On each cheek of a robot's base, two ultrasonic sensors must look straight ahead, although the cover curves away there. Design the insert that holds the left pair, as seen from in front.

- **Cover:** it is 2.5 mm thick and has an oval hole with round ends, standing upright and opening by 1° a side toward the front. Carried back to 76 mm ahead of the wheel axle, the oval would measure 29.24 × 55.24 mm. The outer surface is 104 mm ahead at the oval's centre, and about 94 mm at its upper end.
- **Sensors:** one above the other, 25 mm apart, centred in the oval. Each sits in a rubber sleeve that snaps into a 12 mm hole in a 2 mm wall, with a 14 mm rim in front. The sleeves' seat is 83 mm ahead of the axle.

The only loads are pushing a sleeve in and daily wiping. The insert stays in the cover for good. 1,000 a year.

Straight-looking sensors need a flat floor inside a curved cheek, so the insert is a small oval cup in ABS.

Its outside follows the hole with 0.12 mm all round for glue. The 1° taper lets it slide in from the front, but doesn't set its depth: with this gap the cup could go 0.12 / tan 1° = 6.9 mm too deep before it touched. A gluing fixture must hold its flat rear edge 76 mm ahead of the axle, and the cup in the middle of its hole, until the glue has set. The front edge is cut to the cover's own surface, so nothing stands proud to catch a cloth.

The floor is 2 mm thick, as the sleeves want, with two 12 mm holes 25 mm apart. In front of it the recess is 26 mm wide and 52 mm high at the floor and opens by 1°, which leaves a side wall of about 1.6 mm. Behind the floor a skirt runs 5 mm further back. It ends behind the cover's wall and adds nothing to the glued joint, but it stiffens the floor and gives the fixture a flat edge that keeps the cup square. The glue holds on the 2.5 mm wall alone, over some 360 mm². A push of 100 N on a sleeve would load it with 0.3 N/mm², which is little for glue on ABS.

One half of the mould forms recess and holes and draws forward. The other forms the outside and the hollow behind the floor, and draws back. They part along the front edge, and no slide is needed.

CAD program (build123d, mm):

```python
"""Left bezel, in its place on the robot, which faces -y. Left is as seen from in front, and is -x.

The wheel axle is at y = 0, the robot's middle at x = 0 and the floor at z = 0.
"""

import math
from bisect import bisect
from functools import cache
from build123d import *

WHEEL_D = 165
AXLE_Z = WHEEL_D / 2
PAN_Y = 30
DRAFT = 1.5
SKIRT_Z = 56
WAIST_Z = 250
HULL = [(-58, 146, 177, 181, 2.8), (0, 151, 184, 181, 2.8), (58, 146, 177, 181, 2.8), (76, 140, 168, 181, 2.75), (100, 124, 149, 180.5, 2.6), (128, 107, 122, 179, 2.4),
        (152, 98.5, 102, 178.5, 2.15), (172, 95, 92.5, 177.5, 2.08), (200, 89, 86, 172, 2), (230, 65, 63, 149, 2), (255, 10, 10, 92, 2)]
FLARE = 84  # reach of the blend between base and column
FRAME_TOP = 271
CHEEK_X, CHEEK_Y, CHEEK_Z, CHEEK_SIZE = 128.5, -83, 107, (26, 52)  # CHEEK_Y: floor of the sensor recess
SONAR_PITCH = 25
SLEEVE_D = 12
COLUMN = [(200, 89.5, -32, 87), (250, 88.3, -30.8, 85.8), (300, 87.2, -29.6, 84.6), (360, 86.5, -29, 85), (430, 86.5, -29, 87), (490, 87.5, -29, 90), (525, 91, -29.5, 93),
          (555, 98, -30, 96), (580, 104, -30.5, 99), (600, 106.5, -30.5, 100), (650, 106.5, -30.5, 100)]
COLUMN_N = 2.6
PARTING_Z, PARTING_LEAN = 615, 4  # the widest line meets the pan axis here, and leans back
CAP_WALL = 2
RING_POINTS = 64
SHEET = 2
Y = Vector(0, 1, 0)
CUT, CLIP = Mode.SUBTRACT, Mode.INTERSECT
SIDES = (-1, 1)


def tan(degrees):
    return math.tan(math.radians(degrees))


def facing(y):
    """The plane at this y whose sketches read in x and z; it looks forward."""
    return Plane.XZ.offset(-y)


def peg(at, way, length, d, draft=0.0):
    """A round of diameter d at its start that widens by its draft along its way."""
    plane = Plane(at, z_dir=way)
    return Solid.make_cone(d / 2, d / 2 + length * tan(draft), length, plane) if draft else Solid.make_cylinder(d / 2, length, plane)


def tapered(plane, size, at, length, draft):
    """A drafted boss or pocket from a rounded rectangle: size is (width, height, corner) on the plane."""
    with BuildPart() as body:
        with BuildSketch(plane):
            with Locations(at):
                if 2 * size[2] < min(size[:2]):
                    RectangleRounded(*size)
                else:
                    SlotOverall(max(size[:2]), min(size[:2]), rotation=90 * (size[1] > size[0]))
        extrude(amount=length, taper=-draft)
    return body.part


def holes(points, way, d, depth=SHEET):
    return [peg(point, way, depth, d) for point in points]


def between(rows, at):
    """The row at this first value, on curves that pass through the rows and never overshoot them."""
    k = min(max(bisect([row[0] for row in rows], at) - 1, 0), len(rows) - 2)
    before, a, b, after = rows[max(k - 1, 0)], rows[k], rows[k + 1], rows[min(k + 2, len(rows) - 1)]
    step = b[0] - a[0]
    t, values = min(max((at - a[0]) / step, 0), 1), []
    for i in range(1, len(a)):
        rate = (b[i] - a[i]) / step
        rates = [(q[i] - p[i]) / (q[0] - p[0]) if q is not p else rate for p, q in ((before, a), (b, after))]
        start, end = (2 * rate * r / (rate + r) if rate * r > 0 else 0 for r in rates)
        values.append((1 + 2 * t) * (1 - t) ** 2 * a[i] + t * t * (3 - 2 * t) * b[i] + t * (1 - t) * step * ((1 - t) * start - t * end))
    return values


def closed_curve(points):
    return Wire(Edge.make_spline(points, periodic=True, parameters=list(range(len(points) + 1))))


def lofted(rings, wall=0.0):
    """The smooth solid through rings of points; with wall, the room that far inside it. Its ends stay flat."""
    sections = []
    for i, ring in enumerate(rings):
        below, above = rings[max(i - 1, 0)], rings[min(i + 1, len(rings) - 1)]
        moves = [(ring[(j + 1) % len(ring)] - ring[j - 1]).cross(above[j] - below[j]).normalized() * -wall for j in range(len(ring))]
        if i in (0, len(rings) - 1):
            up = (ring[len(ring) // 3] - ring[0]).cross(ring[-len(ring) // 3] - ring[0]).normalized()
            rise = sum(move.dot(up) for move in moves) / len(moves)
            moves = [move + up * (rise - move.dot(up)) for move in moves]
        sections.append(closed_curve([point + move for point, move in zip(ring, moves)]))
    return Solid.make_loft(sections)


def blend(a, b, reach):
    """The nearer of two distances, with a fillet where they meet."""
    return min(a, b) - max(reach - abs(a - b), 0) ** 3 / (6 * reach ** 2)


def parting_y(z):
    return PAN_Y + (z - PARTING_Z) * tan(PARTING_LEAN)


def off_column(x, y, z):
    """How far a point lies outside the column's sections."""
    half, front, back = between(COLUMN, z)
    off = y - parting_y(z)
    size = ((abs(x) / half) ** COLUMN_N + (off / ((back if off > 0 else front) - parting_y(z))) ** COLUMN_N) ** (1 / COLUMN_N)
    return math.hypot(x, off) * (1 - 1 / size)


def off_base(x, y, z):
    """The same for the base: the hull's sections, flared into the column."""
    ahead, behind, top, n = between(HULL, abs(x))
    along = (abs(y) + (z - SKIRT_Z) * tan(DRAFT)) / (ahead if y < 0 else behind)
    hull = ((along ** n + (max(z - AXLE_Z, 0) / (top - AXLE_Z)) ** n) ** (1 / n) - 1) * (top - AXLE_Z)
    return blend(hull, off_column(x, y, z), FLARE)


def on_skin(off, start, turn, rise):
    """Where a ray from inside meets a skin; turn counts from the back, rise from the level."""
    way = (math.sin(turn) * math.cos(rise), math.cos(turn) * math.cos(rise), math.sin(rise))
    near, far = 1, 320
    for _ in range(18):
        mid = (near + far) / 2
        near, far = (mid, far) if off(*(s + w * mid for s, w in zip(start, way))) < 0 else (near, mid)
    return Vector(start) + Vector(way) * near


def rings_of(lines):
    """Whole rings from the lines that run up the right half."""
    return [[Vector(-p.X, p.Y, p.Z) for p in half[:-1]] + list(half[:0:-1]) for half in zip(*lines)]


HALF_TURNS = [2 * math.pi * k / RING_POINTS for k in range(RING_POINTS // 2 + 1)]


@cache
def base_rings(low=SKIRT_Z - 22, high=FRAME_TOP + 14, count=32):
    lines, mid = [], parting_y(WAIST_Z)
    for turn in HALF_TURNS:
        turn += 0.15 * math.sin(2 * turn)  # closer together over the wheels
        top = on_skin(off_base, (0, mid, high), turn, 0)
        steepest = math.atan2(high - low, math.hypot(top.X, top.Y - mid))
        rises = [steepest * math.sin(1.2 * k / (count - 1)) / math.sin(1.2) for k in range(count - 1)]  # and up the column
        lines.append([*(on_skin(off_base, (0, mid, low), turn, rise) for rise in rises), top])
    return rings_of(lines)


@cache
def base_skin(wall=0.0):
    return lofted(base_rings(), wall)


def cheek_oval(grow=0.0, back=7, length=50):
    """The oval that holds a cheek bezel; it widens to the front."""
    width, height = (size + 2 * grow + 3 for size in CHEEK_SIZE)
    return tapered(facing(CHEEK_Y + back), (width, height, width), (CHEEK_X, CHEEK_Z), length, 1)


@cache
def make_right_bezel():
    width, height = CHEEK_SIZE
    with BuildPart() as bezel:
        add(cheek_oval())
        add(base_skin(), mode=CLIP)
        add(tapered(facing(CHEEK_Y), (width, height, width), (CHEEK_X, CHEEK_Z), 40, 1), mode=CUT)
        add(tapered(facing(CHEEK_Y + CAP_WALL).reverse(), (width - 1, height - 1, width), (CHEEK_X, -CHEEK_Z), 8, 1), mode=CUT)
        add(holes([(CHEEK_X, CHEEK_Y, CHEEK_Z + side * SONAR_PITCH / 2) for side in SIDES], Y, SLEEVE_D, CAP_WALL), mode=CUT)
    return bezel.part


with BuildPart() as bezel:
    mirror(make_right_bezel(), Plane.YZ)

result = bezel.part
```
